- Brace between a round bearing boss and the 20 mm plate it is welded into, in a winding machine's headstock. It keeps the boss from tilting.
- Each of two bosses has four braces, at 45° to the vertical. One design must serve both, so 320 are needed a year.
- The bosses are 200 and 190 mm across and stand 40 mm out of their plates on the braced side. Plate and boss meet at a right angle.
- The plate of the 190 mm boss ends 125 mm below the spindle axis; nothing may hang over that edge.
- Worst load: 15 kN on the front bearing, whose middle lies 15 mm from the middle of its plate. This tilts the boss with 225 N m.
- They sit inside the drive housing, out of reach, among oil and grease.

I use a flat triangular rib with blunt ends, laser-cut from 10 mm S235, welded in, then stress-relieved and painted with the headstock.

- **Height:** 35 mm against the boss's 40 mm, which leaves 5 mm for the weld round its end.
- **Strength:** if four ribs took the whole tilt, each would see 225 / (4 x cos 45°) = 80 N m. The cut inner corner leaves 27 mm of height at the boss, so that is 80,000 / (10 x 27² / 6) = 66 MPa, far below the 235 MPa at which S235 yields.
- **Length:** 65 mm along the plate. On the 190 mm boss the lower ribs then end 8.3 mm inside the plate's edge, and a 4 mm fillet round the tip stays 4.3 mm clear of it. At 75 mm they would end 1.3 mm inside, and the fillet would hang 2.7 mm over the edge. At 70 mm it would clear the edge by only 0.8 mm, which a hand weld can overrun.
- **Slope:** the bending fades away from the boss, so the rib falls from 35 to 8 mm.
- **Blunt ends:** both tips are 8 mm wide, because a sharp tip would burn away in the weld.
- **Straight edges:** the rib touches the boss along a straight line, so the same piece fits both diameters.
- **Inner corner:** cut off by 8 mm x 45°. The weld that holds the boss in its plate runs round the corner between them. A rib with a square corner would fill that place, so it couldn't sit against both. The cut clears a weld of up to 6 mm.

The model, in FreeCAD:

```python
"""Boss rib."""

import FreeCAD as App
import Part
from FreeCAD import Vector

BOSS_IN = 40
BOSS_RIB_L = 65
BOSS_RIB_T = 10


def outline(points):
    pts = [Vector(x, y, 0) for x, y in points]
    return Part.Face(Part.makePolygon(pts + pts[:1]))


def make_boss_rib():
    toe = 8
    corner = 8  # cut off, clear of the weld between boss and plate
    profile = outline([(corner, 0), (BOSS_RIB_L, 0), (BOSS_RIB_L, toe), (toe, BOSS_IN - 5), (0, BOSS_IN - 5), (0, corner)])
    return profile.extrude(Vector(0, 0, BOSS_RIB_T))


result = make_boss_rib()
Part.show(result)
```
